One base keeps all the optics of a double-beam spectrophotometer in line. In mm: x from the middle, y from the front, z from the bench. Beams run at z 130.
- Posts: M4, tops at z 82, at (-20, 212), (115, 84), (168, 185), (80, 376), (168, 400).
- Six optic mounts on seats at z 104: (153, 100) facing 105° from x, (185, 145) 165°, (23, 150) 45°, (22, 195) 225°, (-14, 145) 315°, (-14, 95) 135°.
- Turning: grating (98, 195), source mirror (153, 420).
- Lamps: (125, 367), (182, 367).
- Mains inlet, to be roofed by the base: x 106 to 134, from y 469 to the rear panel at y 496, top at z 78.
- Slits, 0.15 wide: (153, 229.5), (54, 145). Their mirrors are 28 wide, 130 away.
- Beams leave leftward at x -43, y 95 and 195.
- A flat lid with 3 mm foam, underside at z 154, covers everything in front of y 231.
- Stray light spoils readings. Room temperature: 15 to 35 °C.
- 3,000 a year.

Milled from solid, this base would start as a block of 250 x 426 x 80 mm, or 23 kg of aluminium. Die casting in A380 gives the box, its dividing wall and the lamp deck in one piece, and 3,000 a year pay for the die.

A casting is not accurate enough for optics, so the seats are milled. The six mounts stand on ribs that all end at z 104 and are cut in one set-up. The slits get milled seats with a ledge that keeps them upright.

The floor is 4 mm thick. The walls are 3 mm at the top and thicken downward with 1° of draft on each face. Two ribs, 8 mm deep, stiffen the lamp deck.

Over 20 K aluminium grows 130 x 0.000023 x 20 = 0.06 mm between slit and mirror. Both slits leave their mirror's focus by that much, and the two errors add: the image blurs by 2 x 0.06 x 28 / 130 = 0.026 mm, about a sixth of the 0.15 mm slit, which is still little.

The walls end at z 152, so they press 1 mm into the lid's foam. Black paint absorbs stray light.

The part in FreeCAD (millimetres):

```python
"""Optical base."""

import math
import FreeCAD as App
import Part
from FreeCAD import Vector

DECK = 37
REAR_Y = 496
GROMMET_D = 12
LEAD_HOLE = (180, 292)
SPACER, BASE_T = 45, 4
BASE_Z = DECK + SPACER
FLOOR, PAD, BEAM, BOX_TOP, LID_Z = BASE_Z + BASE_T, 104, 130, 152, 154
BOX = [(-43, 68, 8), (165, 68, 20), (207, 116, 20), (207, 231, 8), (-43, 231, 8)]
LAMP_DECK = [(62, 220), (197, 220), (197, REAR_Y - 2, 3), (62, REAR_Y - 2, 3)]  # it roofs the mains inlet
CAST_WALL, CAST_DRAFT, PARTITION_X, SKIRT = 3, 1, 53, 8
AXIS_Y, BEAM_PITCH, FOCAL, OFF_AXIS = 145, 100, 130, 15
BEAMS = (AXIS_Y - BEAM_PITCH / 2, AXIS_Y + BEAM_PITCH / 2)


def polar(at, r, angle):
    return at[0] + r * math.cos(math.radians(angle)), at[1] + r * math.sin(math.radians(angle))


def pair(at, reach, angle):
    return [polar(at, reach, angle), polar(at, -reach, angle)]


def tan(angle):
    return math.tan(math.radians(angle))


CAMERA = (PARTITION_X + 2 + FOCAL, AXIS_Y)
GRATING = polar(CAMERA, 100, 180 - 2 * OFF_AXIS)
COLLIMATOR = polar(GRATING, 110, 270 + 2 * OFF_AXIS)
SLIT_X = COLLIMATOR[0]
ZERO_ORDER, THETA, THETA_RANGE = 270 + 3 * OFF_AXIS, 20, (-3, 45)  # 1200 lines a mm: 550 nm at 20 degrees, 1100 nm at 43
SPLITTER_X = 22
FOLD_X = -14
OPTIC_T = 6
SPLITTER_T = 2
FIXED_OPTICS = {"collimator": (COLLIMATOR, 90 + OFF_AXIS), "camera": (CAMERA, 180 - OFF_AXIS), "reference": ((SPLITTER_X, BEAMS[1]), 225), "sample": ((FOLD_X, AXIS_Y), 315),
                "fold": ((FOLD_X, BEAMS[0]), 135), "splitter": (polar(polar((SPLITTER_X, AXIS_Y), OPTIC_T - SPLITTER_T, 45), 3, 135), 45)}
MOUNT_HOLES = [(8.5, -6), (8.5, 6)]
JACKS = [(2.5, -12), (14.5, 0), (2.5, 12)]
SLIT_PLATE = (26, 14, 0.5)
SLIT_SCREW = 9
SEAT_CUTTER = 14
SOURCE, SWING, LAMP_REACH, LAMP_ANGLE = (SLIT_X, 420), 15, 60, 28  # the mirror swings a degree past each lamp, to find its peak
DEUTERIUM, HALOGEN = (polar(SOURCE, LAMP_REACH, 270 + s * LAMP_ANGLE) for s in (-1, 1))
MODULE = 0.5
PINION_Z = 18
CRANK_Z = 108
CRANK_REACH = 40
CRANK_SEAT = 90
MESH = 150
CRANK = polar(SOURCE, CRANK_REACH, 180)
MIRROR_MOTOR = polar(CRANK, MODULE * (PINION_Z + CRANK_Z) / 2, MESH)
FILTER_FEET = [(SLIT_X - 14, 271), (SLIT_X + 30, 271)]
PLATE = 2
MOTOR_EARS = 16
TABLE_T = 4
GEARHEAD_HOLES = [polar((0, 0), 14, a) for a in range(45, 360, 90)]
TABLE_Z = PAD - PLATE
ARM_W = 8
TAIL_R = 23
SPRING_SPAN = 50
SPIGOT = (3, 4)
SOURCE_TAIL, GRATING_TAIL = polar(SOURCE, TAIL_R, 90 - SWING), polar(GRATING, TAIL_R, ZERO_ORDER + THETA + 90)
SPRINGS = [(SOURCE_TAIL, 168), (GRATING_TAIL, -3)]
ANCHORS = [polar(at, SPRING_SPAN, way) for at, way in SPRINGS]
STUB_D, STUB_R = 7, 30
STUB_ANGLE = math.degrees(math.asin((ARM_W + STUB_D) / 2 / STUB_R))
STUBS = [polar(GRATING, STUB_R, ZERO_ORDER + end + s * STUB_ANGLE) for end, s in zip(THETA_RANGE, (-1, 1))]
SENSOR = polar(GRATING, 52, ZERO_ORDER)
EARED = {"deuterium": (DEUTERIUM, 22, -LAMP_ANGLE), "halogen": (HALOGEN, 14, 90), "sensor": (SENSOR, 12, ZERO_ORDER + 90), "motor": (MIRROR_MOTOR, MOTOR_EARS, 90)}
BASE_POSTS = [(-20, 212), (115, 84), (168, 185), (80, 376), (168, 400)]
BOND_AT = (76, 305)
BOX_SCREWS = [(x, 70.7) for x in (-25, 75, 150)] + [(x, 228.3) for x in (-25, 75, 190)]
SHIELD_SCREWS = [(100, 329), (175, 329), (140, 467)]
X, Y, Z = Vector(1, 0, 0), Vector(0, 1, 0), Vector(0, 0, 1)


def peg(at, way, d, length, draft=0):
    """A round boss or hole that narrows along its way by the draft."""
    if draft:
        return Part.makeCone(d / 2, d / 2 - length * tan(draft), length, Vector(at), way)
    return Part.makeCylinder(d / 2, length, Vector(at), way)


def outline(corners, at, inset=0):
    """A wire through corners (u, v, radius) that run counter-clockwise."""
    points, runs = [at + Vector(*c[:2]) for c in corners], []
    for k, p in enumerate(points):
        a, b = (points[k - 1] - p).normalize(), (points[(k + 1) % len(points)] - p).normalize()
        half, middle, convex = a.getAngle(b) / 2, (a + b).normalize(), math.copysign(1, b.cross(a).z)
        p = p + middle * (convex * inset / math.sin(half))
        r = corners[k][2] - convex * inset if len(corners[k]) > 2 else 0
        runs.append([p + a * (r / math.tan(half)), p + middle * (r / math.sin(half) - r), p + b * (r / math.tan(half))] if r > 0 else [p])
    edges = []
    for k, run in enumerate(runs):
        edges.append(Part.LineSegment(runs[k - 1][-1], run[0]).toShape())
        if len(run) > 1:
            edges.append(Part.Arc(*run).toShape())
    return Part.Wire(edges)


def oblong(w, h):
    return [(u * w / 2, v * h / 2) for u, v in ((-1, -1), (1, -1), (1, 1), (-1, 1))]


def prism(corners, at, length, draft, inset=0):
    """An extrusion along z that narrows by the draft."""
    end = outline(corners, at + Z * length, inset + abs(length) * tan(draft))
    return Part.makeLoft([outline(corners, at, inset), end], True, True)


def mount_holes(at, angle, holes=MOUNT_HOLES):
    return [polar(polar(at, u, angle), v, angle + 90) for u, v in holes]


def wall_face(x, y, way, z):
    """The drafted face of a cast wall at the height of the beam; (x, y) lies on it at height z."""
    return Vector(x, y, BEAM) + way * ((z - BEAM) * tan(CAST_DRAFT)), way + Z * tan(CAST_DRAFT)


SLIT_FACES = [(Vector(SLIT_X, BOX[-1][1] - 1.5, BEAM), -X, Y), (Vector(PARTITION_X + 1.2, AXIS_Y, BEAM), Y, X)]  # milled, each down to a ledge that keeps its slit upright
PORT_FACES = [wall_face(BOX[0][0], y, -X, BASE_Z) for y in BEAMS]
SIDE_HOLES = [(at, -way, 6) for at, along, way in SLIT_FACES] + [(at, -way, 15) for at, way in PORT_FACES] + [(at + along * u, -way, 3) for at, along, way in SLIT_FACES for u in (-SLIT_SCREW, SLIT_SCREW)]
MOUNT_BOSSES = [at for place in FIXED_OPTICS.values() for at in mount_holes(*place)]
FLOOR_M3 = [at for e in EARED.values() for at in pair(*e)] + FILTER_FEET + SHIELD_SCREWS
GRATING_SCREWS = [(GRATING[0] + u, GRATING[1] + v) for u, v in GEARHEAD_HOLES]
BUSH_SEAT, BUSH_D, MOTOR_PILOT, GEARHEAD_PILOT = TABLE_Z - TABLE_T - 1, 8, 8, 22
SEATS = [(ANCHORS + STUBS, STUB_D, PAD), ([SOURCE], 13, BUSH_SEAT), ([CRANK, BOND_AT], 9, CRANK_SEAT)]
CORED = [(at, 5) for at in BASE_POSTS] + [(DEUTERIUM, 12), (HALOGEN, 9), (SENSOR, 9), (LEAD_HOLE, GROMMET_D)]


def pedestal(stock):
    """A V-shaped rib under the screws of an optic mount."""
    (toe, _), (u, v), w = *JACKS[1:], 4.2
    return prism([(toe + w, 0, 3), (u, v + w, 2), (u - w, v, 2), (toe - w, 0, 2), (u - w, -v, 2), (u, -v - w, 2)], Vector(0, 0, stock), FLOOR - PAD - stock - 1, -CAST_DRAFT)


def base_casting(stock):
    """The optical base as cast, with that much stock on its seats."""
    high, edge = BOX_TOP - BASE_Z, (BOX_TOP - BASE_Z) * tan(CAST_DRAFT) + CAST_WALL
    body = prism(BOX, Vector(0, 0, BASE_Z), high, CAST_DRAFT)
    body = body.fuse(prism(LAMP_DECK, Vector(0, 0, BASE_Z), BASE_T, 3)).removeSplitter()
    body = body.cut(prism(BOX, Vector(0, 0, BOX_TOP), FLOOR - BOX_TOP, CAST_DRAFT, edge))
    ribs = [prism(oblong(CAST_WALL, BOX[-1][1] - BOX[0][1] - 8), Vector(PARTITION_X, (BOX[0][1] + BOX[-1][1]) / 2, BOX_TOP), 1 - high, -CAST_DRAFT)]
    for x in (LAMP_DECK[0][0] + 3, LAMP_DECK[1][0] - 3):
        ribs.append(prism(oblong(3.5, 345), Vector(x, 317.5, BASE_Z), -SKIRT, 3))
    ribs += [pedestal(stock).rotated(Vector(), Z, angle).translated(Vector(*at, PAD)) for at, angle in FIXED_OPTICS.values()]
    body = body.fuse(ribs).removeSplitter()
    bosses = [peg((*at, z + stock), -Z, d - 2 * stock * tan(CAST_DRAFT), z + stock - BASE_Z, -CAST_DRAFT) for places, d, z in SEATS for at in places]
    bosses += [peg((*at, LID_Z), -Z, STUB_D, LID_Z - BASE_Z, -CAST_DRAFT) for at in BOX_SCREWS]
    body = body.fuse(bosses).removeSplitter()
    cores = [peg((*at, BASE_Z), Z, d, BASE_T, -2) for at, d in CORED]
    return body.cut(cores + [peg((*SOURCE, BASE_Z), Z, BUSH_D - 1.6, 20, -CAST_DRAFT)])


def slit_seat(at, along, way):
    """The path of the cutter that mills the seat of a slit plate."""
    r = SEAT_CUTTER / 2
    middle = at + way * r - Z * (SLIT_PLATE[1] / 2)
    reach, side, tip = along * (SLIT_PLATE[0] / 2 + 1), way * r, along * r
    a, b = middle - reach, middle + reach
    wire = Part.Wire([
        Part.LineSegment(a + side, b + side).toShape(),
        Part.Arc(b + side, b + tip, b - side).toShape(),
        Part.LineSegment(b - side, a - side).toShape(),
        Part.Arc(a - side, a - tip, a + side).toShape(),
    ])
    return Part.Face(wire).extrude(Z * (BOX_TOP - FLOOR))


base = base_casting(0)
blind = [peg((*at, z), -Z, 3, 10) for places, z in ((MOUNT_BOSSES, PAD), (BOX_SCREWS, LID_Z)) for at in places]
base = base.cut(blind + [peg((*at, PAD), -Z, SPIGOT[0], 7) for at in ANCHORS])
through = [(at, 3) for at in FLOOR_M3] + [(at, 3.4) for at in GRATING_SCREWS] + [(SOURCE, BUSH_D), (CRANK, 4), (BOND_AT, 4), (MIRROR_MOTOR, MOTOR_PILOT), (GRATING, GEARHEAD_PILOT)]
base = base.cut([peg((*at, BASE_Z), Z, d, BUSH_SEAT - BASE_Z) for at, d in through])
base = base.cut([peg(at, way, d, 5) for at, way, d in SIDE_HOLES])
base = base.cut([slit_seat(*f) for f in SLIT_FACES])

result = base
Part.show(result)
```
